The operator of a hand press pulls down a steel lever several hundred times a day. Two of these grips, one on each side of the lever's end, make a T-handle.

- Lever: 8 mm thick, 28 mm wide at its rounded end.
- An M10 stud passes through it and stands out 21 mm on each side.
- The grip must seat firmly on the lever's face.
- The pull may reach 200 N, sometimes with one hand on one side only.
- The whole handle should suit either hand, or two hands together: 130 to 170 mm across.
- It must feel comfortable in bare hands and stay cool, though the press below is hot.
- 800 grips a year.

Bare hands and a hot press call for a plastic that conducts little heat, and the thread has to hold in the grip itself. Acetal does both and turns cleanly from bar, so 800 a year need no mould.

Each grip is a plain cylinder, 30 mm in diameter and 71 mm long. Two of them with the 8 mm lever make a handle 150 mm across. The free end is tapered by 2 mm over its last 3 mm, so no sharp edge meets the palm.

The M10 thread is 24 mm deep, and the stud enters only 21 mm. The flat end therefore tightens on the lever before the stud can reach the end of the thread. The 30 mm face covers the lever's full 28 mm width and steadies the grip when one hand pulls on one side. Round the thread there are 10 mm of plastic.

The model, in CadQuery:

```python
"""Grip."""

import cadquery as cq

CORE_M10 = 8.5
GRIP_D = 30
GRIP_L = 71
GRIP_THREAD = 24


def turned(profile):
    """A solid of revolution about z, from its profile (r, z)."""
    return cq.Workplane("XZ").polyline(profile).close().revolve(360, (0, 0, 0), (0, 1, 0))


def bore(diameter, depth, thread, thread_depth):
    """What a drill, and a tap after it, take out of a blind hole below z = 0."""
    return turned([
        (0, 0),
        (thread / 2, 0),
        (thread / 2, -thread_depth),
        (diameter / 2, -thread_depth),
        (diameter / 2, -depth),
        (0, -depth - 0.3 * diameter),
    ])


GRIP_PROFILE = [(GRIP_D / 2, 0), (GRIP_D / 2, GRIP_L - 3), (GRIP_D / 2 - 2, GRIP_L)]

grip = turned([(0, 0), *GRIP_PROFILE, (0, GRIP_L)]).cut(
    bore(CORE_M10, GRIP_THREAD + 5, 10, GRIP_THREAD).rotate((0, 0, 0), (1, 0, 0), 180)
)

result = grip
```
